Please design a cover that keeps spray off the oil pump on the side of our machine. The front must stay open for hoses, and the cover has to come off for refilling.

Heights are from the underside of the tray below, depths inward from the outer face of its lip, lengths back from its front end. The tray is 375 mm long. Its lip has M5 nuts at lengths 20, 187 and 355, height 18. The deck's top lies at height 363 and its edge at depth 78.5, with M6 threads at depth 91.5, lengths 95 and 345. Up to length 50 the deck has an ear that reaches out to depth 8.5; hose elbows stand on it and must stay free from above. The pump is centred at length 155 and comes within 43 mm of the lip's plane.

Make 30 a year, for wet surroundings.

One bend is enough. A 1.5 mm steel sheet hangs against the tray's lip and folds over onto the deck, which closes the side and the top and leaves both ends open.

The side is 400 mm long and 364.5 mm high, and starts 25 mm ahead of the tray. The top flange is 105 mm deep, so it reaches past the deck's screw holes. It begins at length 55, which leaves the ear and its elbows free by 5 mm.

Two M6 screws hold the top and three M5 screws the lip, all reached from outside. The blank is laser-cut with its holes, its edges are brushed, and after bending it is powder-coated all over, since it has no threads or fits to mask.

The model, in CadQuery:

```python
"""Media cover. x runs back from the cover's front end, 25 mm ahead of the tray's; y up from the tray's underside; z inward from the cover's outer face, 1.5 mm outside the lip's."""

import cadquery as cq


def grid(xs, ys):
    return [(x, y) for x in xs for y in ys]


CLEAR = {4: 4.5, 5: 5.5, 6: 6.6, 8: 9, 10: 11, 12: 13.5}
FOOT_T = 25
LEG_H = 420
TABLE_T = 20
TABLE_Z = FOOT_T + LEG_H
BASE_T = 25
BASE_Z = TABLE_Z + TABLE_T
SIDE_H = 345
SIDE_Z = BASE_Z + BASE_T
DECK_T = 15
EAR_Y = (335, 495)
DECK_Z = SIDE_Z + SIDE_H
DECK_TOP = DECK_Z + DECK_T
COVER_T = 1.5
TRAY_T = 3
MEDIA_X = -105
MEDIA_Y = (420, 820)
MEDIA_LIP = 28
MEDIA_TOP_HOLES = grid([-12], (540, 790))
MEDIA_LIP_YS = (465, 632, 800)

MEDIA_L, MEDIA_H = MEDIA_Y[1] - MEDIA_Y[0], DECK_TOP + COVER_T - SIDE_Z + TRAY_T
FLANGE_H = -MEDIA_X
FLANGE_X = EAR_Y[1] + 5 - MEDIA_Y[0]
BEND_R = 2 * COVER_T  # outside; the inner radius is COVER_T

plate = cq.Workplane("XY").box(MEDIA_L, MEDIA_H - BEND_R, COVER_T, centered=False)

# The sheet with its top flange bent up
cover = (
    cq.Workplane("YZ", origin=(FLANGE_X, 0, 0))
    .moveTo(0, 0)
    .lineTo(MEDIA_H - BEND_R, 0)
    .tangentArcPoint((MEDIA_H, BEND_R), relative=False)
    .lineTo(MEDIA_H, FLANGE_H)
    .lineTo(MEDIA_H - COVER_T, FLANGE_H)
    .lineTo(MEDIA_H - COVER_T, BEND_R)
    .tangentArcPoint((MEDIA_H - BEND_R, COVER_T), relative=False)
    .lineTo(0, COVER_T)
    .close()
    .extrude(MEDIA_L - FLANGE_X)
    .union(plate)
)

top_holes = (
    cq.Workplane("XZ", origin=(0, MEDIA_H, 0))
    .pushPoints([(y - MEDIA_Y[0], x - MEDIA_X) for x, y in MEDIA_TOP_HOLES])
    .circle(CLEAR[6] / 2)
    .extrude(COVER_T)
)
lip_holes = (
    cq.Workplane("XY")
    .pushPoints(grid([y - MEDIA_Y[0] for y in MEDIA_LIP_YS], [MEDIA_LIP - 10]))
    .circle(CLEAR[5] / 2)
    .extrude(COVER_T)
)

result = cover.cut(top_holes).cut(lip_holes)
```
